An idler gear sits between two equal gears in line, under the side cover of a robot's wrist. Design the fixed pin it turns on.

Take the aluminium housing's outer face as zero. The housing has a reamed Ø12 hole, 13 deep. The idler runs on two ball bearings, 12 × 24 × 6, at 4 to 10 and 12 to 18; their inner rings are Ø15.8 outside and must not creep off the pin. The gear's teeth run from 4 to 14 on a Ø36 pitch circle. The cover's inside is at 22.

At peak, 4.7 Nm goes through the gear in either direction. The housing can run 45 K warmer than at assembly, and the pin must still be tight. Grease all round. The yearly number is 300.

Both neighbours push the idler the same way, so the pin sees 2 × 4.7 / 0.018 = 522 N, 9 mm out from the housing. That bends a Ø12 pin with 4.7 Nm, or 28 MPa, and C45 needs no hardening for it.

The pin is pressed 11 mm deep at Ø12.03. Warming by 45 K takes about 0.006 off the fit, so it stays tight. The gear's load adds about 35 MPa of pressure at the hole's edge.

A Ø15 collar, 4 thick, does two things: it stops the pin on the housing's face, and it backs the first bearing's inner ring without reaching the outer one. A groove at 18 takes a snap ring that keeps the second bearing on. The pin ends at 21, 1 mm short of the cover.

It is turned and grooved from bar in one go, and the two seats are ground.

The part in build123d (millimetres):

```python
"""Idler pin. z runs out of the housing, whose outer face, the brief's zero, lies at z = 65 (GEAR_FACE)."""

import math
from collections import namedtuple
from build123d import *

X, Y, Z = Vector(1, 0, 0), Vector(0, 1, 0), Vector(0, 0, 1)
STANDING = (Align.CENTER, Align.CENTER, Align.MIN)
HANGING = (Align.CENTER, Align.CENTER, Align.MAX)
Turned = namedtuple("Turned", "outside inside grooves mouth recesses", defaults=((), (), None, ()))  # steps, grooves and a bore's recesses are (diameter, from, to) along z; mouth: a bore's wider chamfer
Seat = namedtuple("Seat", "floor up d height void fit", defaults=(0, False))  # a round cut standing on its floor; void: open already
Flat = namedtuple("Flat", "floor up width length height")  # a faced rectangle with corners of FLAT_CORNER
Gear = namedtuple("Gear", "module teeth start end")
Ring = namedtuple("Ring", "bore outside width")
Clip = namedtuple("Clip", "seat groove width radial")  # a retaining ring
LEAD = 0.5  # lead-in chamfer of every spigot, shaft and seat
WARM = 0.03  # a fit in aluminium that is still tight 45 K warmer
FLAT_CORNER = 10


def frame(origin=(0, 0, 0), up=Z, turn=0):
    """A place whose z is up; its x is the product's x, or y where up leans toward x."""
    return Location(Plane(origin, x_dir=Y if abs(up.X) > 0.5 else X, z_dir=up)) * Rot(0, 0, turn)


def clip_groove(clip, face, way):
    """The groove of a retaining ring that stands against a face, on its side way."""
    return clip.groove, *sorted((face, face + way * (clip.width + 0.1)))


def pilot_depth(holes):
    """A blind thread is drilled three pitches deeper than it is tapped."""
    return holes.depth + (0 if holes.through else 3 * holes.pitch)


B_6901 = Ring(12, 24, 6)
SNAP_12 = Clip(12, 11.4, 1, 1.3)
GEAR_FACE = 65
TRANSFER = Gear(1.5, 24, GEAR_FACE + 4, GEAR_FACE + 14)
IDLER_BEARINGS_AT = TRANSFER.start, TRANSFER.start + B_6901.width + 2
IDLER_TO = IDLER_BEARINGS_AT[1] + B_6901.width
IDLER_PIN = Turned([(B_6901.bore + WARM, GEAR_FACE - 11, GEAR_FACE), (15, GEAR_FACE, TRANSFER.start), (B_6901.bore, TRANSFER.start, IDLER_TO + 3)], (), [clip_groove(SNAP_12, IDLER_TO, 1)])


def tangents(circles):
    """For each circle of an outline: where the outline meets it, its middle there, and where it leaves."""
    runs = []
    for (x0, y0, r0), (x1, y1, r1) in zip(circles, [*circles[1:], circles[0]]):
        out = math.atan2(y1 - y0, x1 - x0) - math.acos((r0 - r1) / math.hypot(x1 - x0, y1 - y0))
        runs.append(out)
    arcs = []
    for k, (x, y, r) in enumerate(circles):
        first, last = runs[k - 1], runs[k]
        sweep = (last - first) % math.tau if r > 0 else -((first - last) % math.tau)
        arcs.append([(x + r * math.cos(a), y + r * math.sin(a)) for a in (first, first + sweep / 2, last)])
    return arcs


def outline(circles, plane=Plane.XY):
    arcs = tangents(circles)
    with BuildSketch(plane) as sketch:
        with BuildLine():
            for arc, following in zip(arcs, [*arcs[1:], arcs[0]]):
                ThreePointArc(*arc)
                Line(arc[2], following[0])
        make_face()
    return sketch.sketch


def polygon(points, plane=Plane.XY, radius=0):
    with BuildSketch(plane) as sketch:
        turning = sum(a[0] * b[1] - a[1] * b[0] for a, b in zip(points, [*points[1:], points[0]]))
        Polygon(*(points if turning > 0 else points[::-1]), align=None)
        if radius:
            fillet(sketch.vertices(), radius)
    return sketch.sketch


def oblong(x, y, width, height, radius):
    """A rectangle with round corners, as an outline."""
    return [(x + u * (width / 2 - radius), y + v * (height / 2 - radius), radius) for u, v in ((-1, -1), (1, -1), (1, 1), (-1, 1))]


def stepped(steps, inward, most=LEAD):
    """The edge of turned steps as (radius, z), with a lead-in on every outer corner."""
    points, way = [], -1 if inward else 1
    for k, (d, start, end) in enumerate(steps):
        for z, other, along in ((start, k - 1, 1), (end, k + 1, -1)):
            drop = way * (d - steps[other][0]) / 2 if 0 <= other < len(steps) else 2 * most
            lead = min(most, drop / 2, (end - start) / 3)
            corner = [(d / 2 - way * lead, z), (d / 2, z + along * lead)] if lead > 0.2 else [(d / 2, z)]
            points += corner[::along]
    return points


def turn(shape, axis=Axis.Z):
    """Revolves a turned shape, with its bores and grooves."""
    plane = Plane.XZ if axis == Axis.Z else Plane.YX
    start, end = shape.outside[0][1], shape.outside[-1][2]
    inside = stepped(shape.inside, True, shape.mouth or LEAD) if shape.inside else [(0, start), (0, end)]
    if shape.inside and shape.inside[-1][2] < end:
        d, _, floor = shape.inside[-1]
        inside = [*inside[:-2], (d / 2, floor), (0, floor), (0, end)]
    revolve(polygon([*stepped(shape.outside, False), *inside[::-1]], plane), axis)
    for d, a, b in shape.grooves:
        crown = max(step[0] for step in shape.outside if step[1] < b and step[2] > a) / 2 + 0.01
        revolve(polygon([(d / 2, a), (crown, a), (crown, b), (d / 2, b)], plane), axis, mode=Mode.SUBTRACT)
    for d, a, b in shape.recesses:
        revolve(polygon([(0, a), (d / 2, a), (d / 2, b), (0, b)], plane), axis, mode=Mode.SUBTRACT)


def machine(*cuts):
    """Takes away faces, seats and holes."""
    for cut in cuts:
        if isinstance(cut, Flat):
            extrude(outline(oblong(0, 0, cut.width, cut.length, FLAT_CORNER), Plane(frame(cut.floor, cut.up))), cut.height, mode=Mode.SUBTRACT)
        elif isinstance(cut, Seat):
            with Locations(frame(cut.floor, cut.up)):
                Cylinder(cut.d / 2, cut.height, align=STANDING, mode=Mode.SUBTRACT)
                if cut.fit:
                    with Locations((0, 0, cut.height)):
                        Cone(cut.d / 2, cut.d / 2 + LEAD, LEAD, align=HANGING, mode=Mode.SUBTRACT)
        else:
            with Locations(*[frame(spot, cut.up) for spot in cut.spots]):
                Cylinder(cut.d / 2, cut.depth, align=HANGING, mode=Mode.SUBTRACT)
                if cut.how == "tap" and not cut.through:
                    Cylinder((cut.d - cut.pitch) / 2, pilot_depth(cut), align=HANGING, mode=Mode.SUBTRACT)
                if cut.sink:
                    Cylinder(cut.sink[0] / 2, 2 * cut.sink[1], mode=Mode.SUBTRACT)


def turned(shape, *cuts):
    with BuildPart() as part:
        turn(shape)
        machine(*cuts)
    return part.part


result = turned(IDLER_PIN)
```
